- Job: one of the slanting members in the welded floor frame of a motion simulator. It joins the narrow waist to the wide end and keeps the frame square.
- Datum: where its centreline meets that of the waist member, a 50 mm square tube. It leaves that tube's direction by 32°, outward: to the left, as seen from above and looking from the datum to the far end.
- Far end: 402 mm along the centreline it meets the flat side of a 50 mm square cross member, which lies at right angles to the waist member.
- Top and bottom are level with both neighbours; a cover's skirt stands on the top.
- Outer side: a latch keeper with two M4 screws, 14 mm apart along the member, centred 142 mm from the datum and 6 mm above mid height.
- Load: about 2.1 kN along it and up to 440 N m of sideways bending at the datum, either way, when the ends are pushed sideways against each other.
- Indoors. 120 a year.

The loads are small: 2.1 kN on roughly 550 mm² of steel is 4 MPa, and 440 N m on about 8,000 mm³ adds 55 MPa. What matters is a flush, stiff joint at both ends, so I use the neighbours' section, 50 x 50 mm, with a 3 mm wall in S235 that welds readily.

Two saw cuts make the shape. The waist end is cut at 16°, half the angle between the tubes, so that the two sections match all round. The far end is cut at 32° and lies flat on the cross member. Both cuts lean the same way, which makes the outer side 410 mm long and the inner one 393 mm.

Once it is welded in, nobody can reach inside to hold a nut. The keeper's two holes are therefore 6 mm, for M4 blind rivet nuts, with a light 7 mm countersink so that the heads lie flush. The nuts go in after coating.

CAD program (CadQuery, mm):

```python
"""Left diagonal."""

import math
import cadquery as cq

TUBE = 50
WALL = 3
CORNER = 4
SPAN_Y = 754
FOOT_H = 16
PAD_H = 3
FRAME_Z = FOOT_H + PAD_H
FRAME_MID = FRAME_Z + TUBE / 2
WAIST_Y = 381
FLARE = 32
KNEE_Y = WAIST_Y + TUBE / 2 * math.tan(math.radians(FLARE / 2))
DIAGONAL = (SPAN_Y - TUBE / 2 - KNEE_Y) / math.cos(math.radians(FLARE))
LATCH_ALONG = 142
KEEPER_Z = 50
KEEPER_PITCH = 14
RIVET_NUTS = {4: (6, 10.5, 4.5), 5: (7, 12, 5), 6: (9, 14, 5.5)}  # hole, length, and where the thread starts


def tan(angle):
    return math.tan(math.radians(angle))


def saw(start, end, first, last):
    """A sawn box tube along x, with a mitre at each end."""
    length = end - start + 2 * TUBE
    inside = TUBE - 2 * WALL
    stock = cq.Workplane("YZ", origin=(start - TUBE, 0, 0))
    bore = stock.rect(inside, inside).extrude(length).edges("|X").fillet(CORNER - WALL)
    tube = stock.rect(TUBE, TUBE).extrude(length).edges("|X").fillet(CORNER).cut(bore)
    between_cuts = (
        cq.Workplane("XY")
        .polyline([
            (start - TUBE * tan(first), -TUBE),
            (end - TUBE * tan(last), -TUBE),
            (end + TUBE * tan(last), TUBE),
            (start + TUBE * tan(first), TUBE),
        ])
        .close()
        .extrude(TUBE, both=True)
    )
    return tube.intersect(between_cuts)


bar = saw(0, DIAGONAL, FLARE / 2, FLARE)

# For flush rivet nuts in the tube's wall
hole = RIVET_NUTS[4][0]
keeper_face = cq.Workplane("ZX", origin=(LATCH_ALONG, TUBE / 2, KEEPER_Z - FRAME_MID))

result = (
    bar.copyWorkplane(keeper_face)
    .pushPoints([(0, -KEEPER_PITCH / 2), (0, KEEPER_PITCH / 2)])
    .cskHole(hole, hole + 1, 90, depth=WALL + 1)
)
```
